Background: a 1.4 m UAV has its wing built from short pieces threaded onto two carbon tubes. This piece fills the right wing between the boom's section and the aileron's.

Requirements, in mm from the root face (x outboard), the leading edge (y forward) and the flat underside (z up):
- Length 205; Clark Y section, chord 200, matching both neighbours.
- Tubes right through: 10 diameter at y −56, z 12; 6 diameter at y −120, z 9. They take the bending, 7.7 N m at the root in a 4 g pull-up.
- At each end, two keys 6 wide and 4.4 high enter by 20, at y −42.5 and −134, z 5.7. The root keys take 2.2 tapping screws from below at x 14; the outer joint is glued.
- A servo lead with its plug, 8 by 2.7, passes between the tubes.
- Outdoors, 0 to 40 °C. As light as possible.
- 20 a year.

The tubes carry the bending, so the shell only has to hold the aerofoil and pass air loads and twist to them. That allows a skin of 0.7 mm in sintered PA12, at a volume where no mould would pay. Such a skin would buckle over 200 mm of chord, so two rows of crossed ribs, also 0.7 mm, stand inside it. Running diagonally, they brace it against twist as well.

The panel is sintered on its root face, which puts the aerofoil and the bores in the layers. The tubes run through the ribs and through collars 8 mm long at each end, all bored 0.3 mm over, so they slide through easily and the nylon can grow along them.

The key slots are blind: each root key stops with its pilot hole under the screw hole. The end ribs have oval windows. The one between the tubes, 46 by 17 mm, passes the plug, and both let the loose powder out.

The part in CadQuery (millimetres):

```python
"""Inner panel right."""

import math
import cadquery as cq

SKIN = 0.7
END_RIB = 0.8
PLAY = 0.3
BOND = 0.15
CLEAR = 2.4
HEAD_ROOM = 4.6
LEAD_IN = 0.5
CHORD, WING_TOP = 200, 24
FLAT_FROM = -50.6
CLARK_Y = ((520, 4), (42, 17), (3.5, 111.5), (24, 24), (89, 19), (320, 14.5), (1170, 4.1))  # radius and turn of each arc, from the flat round the nose
EDGE_THICK, EDGE_SLOPE = 1.14, 0.24
BOOM_SECTION_END = 182
PANEL_JOINT = 387
MAIN_SPAR = dict(d=10, y=-56, z=12)
REAR_SPAR = dict(d=6, y=-120, z=9)
RIB_BAY, SPAR_COLLAR = 100, 8  # crossed ribs
RIB_WINDOWS = ((-23, 10.5, 13, 6.8), (-87, 11.2, 23, 8.4), (-155, 5.6, 13, 3))  # y, z and half axes; the middle one is the cable duct
KEY_L, KEY_W, KEY_H, KEY_Z, KEY_HOLES = 40, 6, 4.4, 5.7, 28
KEY_Y, KEY_SEAT, KEY_STOP = (-42.5, -134), 2, 1  # each slot is blind, so that its key stops with the pilots under the screw holes

span = PANEL_JOINT - BOOM_SECTION_END
middle = (span / 2, 0, 0)
key_reach = KEY_L / 2 + BOND
key_spots = [(y, KEY_Z) for y in KEY_Y]
screws = [(KEY_HOLES / 2, y) for y in KEY_Y]


def wing_section(x, inset=0.0):
    """Clark Y in (y, z), less a wall."""
    edge = 2 * inset + 0.5 if inset > 0 else EDGE_THICK
    trim = math.degrees((edge - EDGE_THICK) / EDGE_SLOPE / CLARK_Y[-1][0])
    y, z, heading = FLAT_FROM, inset, 0.0
    section = cq.Workplane("YZ", origin=(x, 0, 0)).moveTo(y, z)
    for radius, turn in CLARK_Y:
        r = radius - inset
        turn = math.radians(turn - trim * (radius == CLARK_Y[-1][0]))
        cy, cz = y - r * math.sin(heading), z + r * math.cos(heading)
        half = heading + turn / 2
        heading += turn
        y, z = cy + r * math.sin(heading), cz - r * math.cos(heading)
        section = section.threePointArc((cy + r * math.sin(half), cz - r * math.cos(half)), (y, z))
    return section.lineTo(y, inset).close()


def key_slots(x, length, grow=0.0):
    return (
        cq.Workplane("YZ", origin=(x, 0, 0))
        .pushPoints(key_spots)
        .rect(KEY_W + PLAY + 2 * grow, KEY_H + PLAY + 2 * grow)
        .extrude(length)
    )


def oval(x, length, window):
    y, z, a, b = window
    return cq.Workplane("YZ", origin=(x, 0, 0)).moveTo(y, z).ellipse(a, b).extrude(length)


def wing_ribs(length):
    """Two rows of crossed ribs, with their windows."""
    bays = max(round(length / RIB_BAY), 1)
    step = length / bays
    crossings = [((k + 0.5) * step, y) for k in range(bays) for y in (-CHORD / 4, -3 * CHORD / 4)]
    rib = math.hypot(step, CHORD / 2) + 2
    angle = math.degrees(math.atan2(CHORD / 2, step))
    plan = (
        cq.Sketch()
        .push(crossings)
        .rect(rib, SKIN, angle=-angle)
        .rect(rib, SKIN, angle=angle)
        .clean()
    )
    ribs = cq.Workplane("XY", origin=(0, 0, -1)).placeSketch(plan).extrude(WING_TOP + 1)
    for window in RIB_WINDOWS:
        ribs = ribs.cut(oval(-5, length + 10, window))
    return ribs


def wing_fittings():
    """What stands between the ribs: spar collars, key sleeves and screw bosses."""
    fittings = key_slots(-KEY_STOP, key_reach + 2 * KEY_STOP, SKIN + 0.1)
    for spar in (MAIN_SPAR, REAR_SPAR):
        collar = (
            cq.Workplane("YZ")
            .moveTo(spar["y"], spar["z"])
            .circle((spar["d"] + PLAY + 2) / 2)
            .extrude(SPAR_COLLAR)
        )
        fittings = fittings.union(collar)
    fittings = fittings.mirror("YZ", middle, union=True)
    return fittings.union(
        cq.Workplane("XY").pushPoints(screws).circle((HEAD_ROOM + 2.4) / 2).extrude(KEY_Z)
    )


def end_openings():
    """Blind key slots and the end rib's windows for leads and powder, with the lead-ins of slots and spar bores."""
    openings = key_slots(0, key_reach)
    for window in RIB_WINDOWS[:2]:
        openings = openings.union(oval(-END_RIB - 0.2, 2 * END_RIB + 0.4, window))
    for y, z in key_spots:
        lead_in = (
            cq.Workplane("YZ", origin=(0, y, z))
            .rect(KEY_W + PLAY + 2 * LEAD_IN, KEY_H + PLAY + 2 * LEAD_IN)
            .workplane(offset=LEAD_IN)
            .rect(KEY_W + PLAY, KEY_H + PLAY)
            .loft(ruled=True)
        )
        openings = openings.union(lead_in)
    for spar in (MAIN_SPAR, REAR_SPAR):
        r = (spar["d"] + PLAY) / 2
        cone = cq.Solid.makeCone(
            r + LEAD_IN, r, LEAD_IN, cq.Vector(0, spar["y"], spar["z"]), cq.Vector(1, 0, 0)
        )
        openings = openings.union(cq.Workplane(obj=cone))
    return openings


frame = wing_ribs(span).union(wing_fittings())
room = wing_section(END_RIB, SKIN).extrude(span - 2 * END_RIB).cut(frame)
panel = wing_section(0).extrude(span).cut(room)

# spar bores
for spar in (MAIN_SPAR, REAR_SPAR):
    panel = panel.cut(
        cq.Workplane("YZ", origin=(-1, 0, 0))
        .moveTo(spar["y"], spar["z"])
        .circle((spar["d"] + PLAY) / 2)
        .extrude(span + 2)
    )

openings = end_openings()
panel = panel.cut(openings).cut(openings.mirror("YZ", middle))

# screw holes
panel = panel.cut(
    cq.Workplane("XY", origin=(0, 0, -1)).pushPoints(screws).circle(HEAD_ROOM / 2).extrude(KEY_SEAT + 1)
)
panel = panel.cut(cq.Workplane("XY").pushPoints(screws).circle(CLEAR / 2).extrude(KEY_Z + KEY_H))

result = panel
```
